When a rider pulls the grip of a twist throttle with up to 200 N, the turning hub's shoulder, 30.8 mm across, is pressed toward a fixed plastic wall, and this piece runs between the two. A 27.6 mm neck passes through it and through the wall's 28.6 mm hole, whose gap it should also screen from mud. With the hub pushed fully back there is 1.3 mm between shoulder and wall, of which 0.2 to 0.4 mm must remain as float; a spring coil ends about level with the shoulder, and beyond it there is room up to 39 mm across. 40,000 a year, -20 to 70 °C.

Hub and wall are both plastic and would scuff each other, so a loose acetal ring goes between them. At 1 mm thick it leaves 0.3 mm of float.

The load passes where shoulder and wall overlap, from 14.3 to 15.4 mm radius. That is 103 mm², so 200 N gives 2 MPa.

The bore is 28 mm: 0.4 mm loose on the neck, yet smaller than the wall's hole, so the ring covers the gap. The outside is 32.5 mm, a little beyond the shoulder, so the coil's end can at most brush its rim. Being free to slip on either face, it needs no key or tab. It is injection moulded, with the whole ring sunk in one mould half, so no parting line crosses a running face.

The part in FreeCAD (millimetres):

```python
"""Thrust washer."""

import FreeCAD as App
import Part
from FreeCAD import Vector

NECK_D = 27.6
WASHER_D, WASHER_T = 32.5, 1

# It lies between the hub's shoulder and the housing, takes a pull on the grip, and screens the gap round the neck
washer = Part.makeCylinder(WASHER_D / 2, WASHER_T).cut(
    Part.makeCylinder(NECK_D / 2 + 0.2, WASHER_T)
)

result = washer
Part.show(result)
```
